- Two of these lead the rear castors' load into the sides of a robot's frame; 400 a year.
- Datum: the frame's centreline for x, and the underside of the frame's flanges for z.
- The flanges run from x ±164 to side walls at x ±195, with a 6 mm inside radius in the corner. M6 screws come down through them at x ±176.
- The castor hanger's top plate has its underside at the same height. M6 screws come down through it at x ±50.
- Inside the hanger each piece has a lane 22 mm wide.
- Worst load: a sill struck at full speed, taken as 1.25 kN upward at each hanger screw.
- Dry indoor air.

Between a hanger screw and a flange screw the lever is 126 mm, so 1.25 kN gives 158 N m. That calls for depth, and the lane limits the width, so I stand a 20 × 30 mm flat bar on edge.

The weakest place is the threaded hole at x ±50. With the 6 mm thread and its drilling taken off the upper 17 mm, the section modulus is about 2,290 mm³ and the stress 69 MPa. 6061-T6 yields at about 240.

The bar is 372 mm long. Its ends stop 9 mm short of the side walls, clear of the 6 mm corner radius, and still lie under the flanges.

All four M6 threads are blind, 14 mm deep, and open upward, so every screw goes in from above and no nut has to be held inside the frame. Sawing and one drilling jig make the whole piece.

The part in CadQuery (millimetres):

```python
"""Cross member. Passes through the hanger and under both flanges of the frame; the screws come down through the hanger's top plate and the flanges."""

import cadquery as cq

DECK_SCREW_X = 176
CROSS_BAR = (372, 20, 30)  # long, wide, high
HANGER_PITCH = (100, 76)
MEMBER_THREAD = 14
PITCH = {3: 0.5, 4: 0.7, 5: 0.8, 6: 1, 8: 1.25, 10: 1.5}
SIDES = (-1, 1)


def tap(body, points, size, depth):
    """A blind thread, drilled three pitches deeper."""
    drill = round(size - PITCH[size] + 0.01, 1)
    return (
        body.pushPoints(points)
        .hole(size, depth)
        .pushPoints(points)
        .hole(drill, depth + 3 * PITCH[size])
    )


BAR_END_HOLES, MEMBER_HOLES = [[(s * x, 0) for s in SIDES] for x in (DECK_SCREW_X, HANGER_PITCH[0] / 2)]

length, width, height = CROSS_BAR
member = cq.Workplane("XY").rect(length, width).extrude(-height)
member = tap(member, MEMBER_HOLES + BAR_END_HOLES, 6, MEMBER_THREAD)

result = member
```
